- Keeps oil that leaves a turbocharger's thrust bearing away from the front shaft seal, and leads oil from the slinger to the drain.
- Datum: the front rim of the thrust bearing, on which it lies; z forward, y up.
- The bearing is 51.94 mm across, in a 52 mm bore. Its drain slot is 20 mm wide and open from y −12 downward, 7.5 mm deep behind the datum.
- Two fixed 3 mm pins at x, y 17, 0 and −18, 4 reach to z 1.5.
- A seal plate presses on its front with a rim from 42 to 51 mm diameter, passing on 900 N of thrust.
- Through the middle spins a 15.5 mm collar, with a 22 mm slinger from z 2.5 to 4.5.
- Hot engine oil; 400 a year.

A flat disc is enough, since the bearing behind it takes the bending. Squeezed over some 580 mm², it sees 900 / 580 ≈ 1.6 MPa, so 1 mm DC01 sheet will do, and running in oil it needs no coating.

The disc is 51.4 mm across. Its 18 mm hole clears the collar by 1.25 mm yet is smaller than the slinger, so it screens the seal from the bearing's spray. Two 3.3 mm holes fit the pins; their uneven places keep the tongue at the bottom.

The tongue is 14 mm wide and bent back 35° into the bearing's drain slot, with 8 mm of straight length. It leads the slinger's oil down and away. Gaps of 1.5 mm on either side of it relieve the bend, so that the sheet doesn't tear and the disc stays flat. The outline is laser cut and the tongue bent on a brake.

The part in FreeCAD (millimetres):

```python
"""Oil deflector."""

import FreeCAD as App
import Part
from FreeCAD import Vector
import math

PLATE_R = 26
DEFLECTOR_T = 1
PINS = [(17, 0), (-18, 4)]  # unlike, so that thrust bearing and deflector go on one way only
DEFLECTOR_R, DEFLECTOR_HOLE, PIN_HOLE = PLATE_R - 0.3, 18, 3.3
TONGUE_W, TONGUE_Y, TONGUE_L, TONGUE_ANGLE, TONGUE_RELIEF = 14, -13, 8, 35, 1.5

root_y = TONGUE_Y + TONGUE_RELIEF
bend = math.radians(TONGUE_ANGLE)

sheet = Part.makeCylinder(DEFLECTOR_R, DEFLECTOR_T)
holes = [Part.makeCylinder(DEFLECTOR_HOLE / 2, DEFLECTOR_T)]
holes += [Part.makeCylinder(PIN_HOLE / 2, DEFLECTOR_T, Vector(x, y, 0)) for x, y in PINS]

window_w = TONGUE_W + 2 * TONGUE_RELIEF
window = Part.makeBox(
    window_w, PLATE_R, 4 * DEFLECTOR_T,
    Vector(-window_w / 2, root_y - PLATE_R, -2 * DEFLECTOR_T),
)


def bend_point(radius, angle):
    """Point on the bend, whose axis lies one sheet thickness below the sheet."""
    return Vector(
        -TONGUE_W / 2,
        TONGUE_Y - radius * math.sin(angle),
        -DEFLECTOR_T + radius * math.cos(angle),
    )


# the tongue bends back into the drain
r_in, r_out = DEFLECTOR_T, 2 * DEFLECTOR_T
along = Vector(0, -TONGUE_L * math.cos(bend), -TONGUE_L * math.sin(bend))

root_bottom = Vector(-TONGUE_W / 2, root_y, 0)
root_top = Vector(-TONGUE_W / 2, root_y, DEFLECTOR_T)
in_start, in_mid, in_end = [bend_point(r_in, a) for a in (0, bend / 2, bend)]
out_start, out_mid, out_end = [bend_point(r_out, a) for a in (0, bend / 2, bend)]
tip_bottom = in_end + along
tip_top = out_end + along

profile = Part.Wire([
    Part.LineSegment(root_bottom, in_start).toShape(),
    Part.Arc(in_start, in_mid, in_end).toShape(),
    Part.LineSegment(in_end, tip_bottom).toShape(),
    Part.LineSegment(tip_bottom, tip_top).toShape(),
    Part.LineSegment(tip_top, out_end).toShape(),
    Part.Arc(out_end, out_mid, out_start).toShape(),
    Part.LineSegment(out_start, root_top).toShape(),
    Part.LineSegment(root_top, root_bottom).toShape(),
])
tongue = Part.Face(profile).extrude(Vector(TONGUE_W, 0, 0))

result = sheet.cut(holes + [window]).fuse(tongue).removeSplitter()
Part.show(result)
```
